- Needed: a permanent closure for the rear end of a hollow steel ram on a handling robot, 500 a year.
- The ram's end, seen from behind, with the datum at the middle of its underside: a rectangular tube 60 mm wide, from z = 6 to 106, with 5 mm walls and 10 mm corner radii. It stands on a 6 mm strip that reaches 32 mm to one side and 45 mm to the other.
- The strip's longer side carries a gear rack that stops 4 mm before the end. It needs no cover.
- No working load; the axis's end stop is a separate part.
- The ram moves back and forth at up to 2.3 m/s near people.

With no load to carry, the plate only has to close the tube and survive a knock. I make it of S235 like the ram, so that it can be welded on and painted with it.

It is 64 mm wide and 107 mm high. That leaves a step of 2 mm beside the tube and 1 mm above it, where a small weld bead can lie. The lower edge is flush with the strip's underside, so nothing stands out below the ram. The rack's ledge stays uncovered.

At 6 mm the plate is a little thicker than the tube's wall, so the weld does not burn through its edge. The corners have a 2 mm radius. Laser cutting gives the whole shape, and tumbling takes off the sharp edges before welding.

CAD program (build123d, mm):

```python
"""Tail plate."""

from functools import cache
from build123d import *

RAM_H = 100
PAD_T = 6
PAD_Y = (-45, 32)
TAIL_T = 6


def span(size, middle=0):
    return middle - size / 2, middle + size / 2


def sketch(plane, corners):
    """A closed outline; a corner's third number is its radius."""
    with BuildSketch(plane) as outline:
        Polygon(*[c[:2] for c in corners], align=None)
        for u, v, r in (c for c in corners if len(c) > 2):
            fillet(outline.vertices().sort_by_distance((u, v, 0))[0], r)
    return outline.sketch


def prism(plane, corners, depth, mode=Mode.ADD):
    extrude(sketch(plane, corners), amount=depth, dir=plane.z_dir, mode=mode)


def rectangle(u, v, r=None):
    return [(a, b, r) if r else (a, b) for a, b in ((u[0], v[0]), (u[1], v[0]), (u[1], v[1]), (u[0], v[1]))]


def at_x(x):
    """Sketch in y and z, extrude toward +x."""
    return Plane.YZ.offset(x)


@cache
def make_tail_plate():
    with BuildPart() as part:
        prism(at_x(0), rectangle(span(2 * PAD_Y[1]), (0, PAD_T + RAM_H + 1), 2), TAIL_T)
    return part.part


result = make_tail_plate()
```
